- Keeps a tug on two cables from reaching the plugs inside a servo motor's rear end.
- The cables are 8 mm across, side by side, 10 mm between centres.
- They lie in two half-round grooves of a cast shelf, their centres 1 mm above its flat top.
- That top is 37.1 mm long across the cables, taken midway as the casting tapers, and 8.3 mm wide along them. It has two M3 threads, 29 mm apart, centred on the pair.
- One cable carries motor current at up to 200 V, so nothing here may feed a fire.
- Warm from the motor. Fitters undo it when they change a cable.
- 3,000 a year.

This is a saddle screwed down over both cables. Glass-filled PA6 of a flame-retardant grade is stiff, stands the warmth and insulates; it is injection-moulded in one piece.

The cables' tops stand 5 mm above the shelf. The saddles' roofs are at 3.8, so each cable is squeezed by 1.2 mm when the clamp sits down on the shelf. The squeeze is set by the part, not by how hard someone tightens the screws.

It is 37 mm long and 8 wide, to stay on the shelf's flat, and 7.5 high, which leaves 3.7 mm over each cable. Three small pockets from the top thin the thick places between and beside the saddles. The holes are 3.6 mm for M3 screws, and the sides have 3° of draft.

The model, in build123d:

```python
"""Lead clamp. Saddle that squeezes both cables onto the cast shelf. It stands on Z = 0, the shelf's flat top.

LEAD_Z (the cables' centres) and SHELF_Z (the shelf's underside and top) are heights above the whole product's mounting face.
"""

from build123d import *

LEAD_D, LEAD_X, LEAD_Z = 8, 5, 16
SHELF_Z = (9, 15)
CLAMP_W = 8
CLAMP_H = 7.5
CLAMP_SCREW_X = 14.5
CLAMP_SQUEEZE = 1.2


def level(z):
    return Plane.XY.offset(z)


def lead_clamp_body():
    with BuildPart() as body:
        with BuildSketch():
            SlotCenterToCenter(2 * CLAMP_SCREW_X, CLAMP_W)
        extrude(amount=CLAMP_H, taper=3)
        with BuildSketch(level(CLAMP_H)):
            with GridLocations(2 * LEAD_X + 0.4, 0, 3, 1):
                RectangleRounded(2, CLAMP_W - 4.2, 0.6)
        extrude(amount=-3.2, taper=2, mode=Mode.SUBTRACT)
        fillet([e for f in body.faces().filter_by(Plane.XY).group_by(Axis.Z)[1] for e in f.edges()], 0.4)
    return body.part


with BuildPart() as clamp:
    add(lead_clamp_body())
    with BuildSketch(Plane.XZ):
        with Locations(*[(s * LEAD_X, LEAD_Z - SHELF_Z[1] - CLAMP_SQUEEZE - 0.1) for s in (-1, 1)]):
            Circle(LEAD_D / 2 + 0.1)
    extrude(amount=CLAMP_W, both=True, mode=Mode.SUBTRACT)
    with BuildSketch():
        with Locations((-CLAMP_SCREW_X, 0), (CLAMP_SCREW_X, 0)):
            Circle(1.8)
    extrude(amount=CLAMP_H, taper=1, mode=Mode.SUBTRACT)

result = clamp.part
```
